A tracked robot swings each of its track units through a worm drive. We need the worm, 240 a year. Positions are along its axis from the point opposite the wheel's centre, positive toward the motor.

- It drives a bronze wheel of module 3 with 29 right-hand teeth, 56 mm away, at 29:1.
- Bearings: 12 × 28 × 8 mm from −30 to −22, and 15 × 32 × 9 mm from 35 to 44.
- The motor's face is at 47. Its 10 mm shaft reaches back 20 mm and has a 3 mm key between 30 and 42.
- The wheel is fitted first. The worm then enters from the motor's side through a 32 mm bore.
- The wheel's torque peaks at 260 N m, in either direction.
- It runs in grease in a closed case.

A ratio of 29:1 on 29 teeth means a single start, with a lead of 9.42 mm. The centre distance leaves a pitch diameter of 25 mm and a tip of 31 mm, which just passes the 32 mm bore.

At 260 N m the thrust is 260 / 0.0435 = 6 kN, so the worm is 42CrMo4 with a hardened thread. It is turned, and the journals are ground after hardening because heat moves them. A 17.4 mm neck gives both bearings a shoulder.

Tooth contact spans about 8 mm each side of centre. Full crests run 12.2 mm each side, then fall away on cones that leave no feather edge to cut the bronze.

The motor's shaft enters a 10.03 mm bore. The keyway's corners leave only 0.8 mm of wall under the larger bearing, which is the price of a 15 mm journal over a 10 mm shaft.

The model, in CadQuery:

```python
"""Worm."""

import math
import cadquery as cq

WORM_MODULE = 3
WORM_PITCH_R = 12.5
WORM_LEAD = round(math.pi * WORM_MODULE, 3)
WORM_FAR, WORM_NEAR, WORM_FACE, WORM_THREAD = -22, 35, 47, 19
RING_PRESS = 0.01
MOTOR_SHAFT, MOTOR_SHAFT_LENGTH = 10, 20
BEARINGS = {"7001": (12, 28, 8), "7002": (15, 32, 9)}

WORM_TIP, WORM_ROOT, WORM_NECK, WORM_GROOVE, WORM_END = WORM_PITCH_R + WORM_MODULE, WORM_PITCH_R - 1.2 * WORM_MODULE, 8.7, 2.1, WORM_NEAR + 8.5
WORM_BORE, WORM_CREST = MOTOR_SHAFT + 0.03, WORM_THREAD - (WORM_TIP - WORM_NECK)  # the thread runs out on cones, which leave it no feather edge
WORM_KEY = 14


def worm_blank():
    far, near = (BEARINGS["7001"][0] + RING_PRESS) / 2, (BEARINGS["7002"][0] + RING_PRESS) / 2
    end = WORM_FAR - BEARINGS["7001"][2]
    bore, floor = WORM_BORE / 2, WORM_FACE - MOTOR_SHAFT_LENGTH - 1
    return (
        cq.Workplane("XZ")
        .polyline([
            (0, end), (far - 0.5, end), (far, end + 0.5), (far, WORM_FAR),
            (WORM_NECK, WORM_FAR), (WORM_NECK, -WORM_THREAD), (WORM_TIP, -WORM_CREST),
            (WORM_TIP, WORM_CREST), (WORM_NECK, WORM_THREAD), (WORM_NECK, WORM_NEAR),
            (near, WORM_NEAR), (near, WORM_END - 0.5), (near - 0.5, WORM_END),
            (bore + 0.3, WORM_END), (bore, WORM_END - 0.3), (bore, floor), (0, floor),
        ])
        .close()
        .revolve(360, (0, 0, 0), (0, 1, 0))
    )


def keyway_top(width, r):
    return round(r + 0.4 * width + 0.3, 2)


def keyway(width, r, start, end):
    return (
        cq.Workplane("XY")
        .box(keyway_top(width, r), width, end - start, centered=(False, True, False))
        .translate((0, 0, start))
    )


top = WORM_GROOVE / 2 + (WORM_TIP + 0.2 - WORM_ROOT) * math.tan(math.radians(20))
one_turn = (
    cq.Workplane("XZ")
    .polyline([(WORM_ROOT, -WORM_GROOVE / 2), (WORM_TIP + 0.2, -top), (WORM_TIP + 0.2, top), (WORM_ROOT, WORM_GROOVE / 2)])
    .close()
    .sweep(cq.Wire.makeHelix(WORM_LEAD, WORM_LEAD, WORM_PITCH_R), isFrenet=True, transition="transformed")
)

worm = worm_blank().rotate((0, 0, 0), (0, 0, 1), 90)
for k in range(-3, 3):
    worm = worm.cut(one_turn.translate((0, 0, k * WORM_LEAD)), clean=False)
worm = worm.cut(keyway(3, MOTOR_SHAFT / 2, WORM_END - WORM_KEY, WORM_END))

result = worm
```
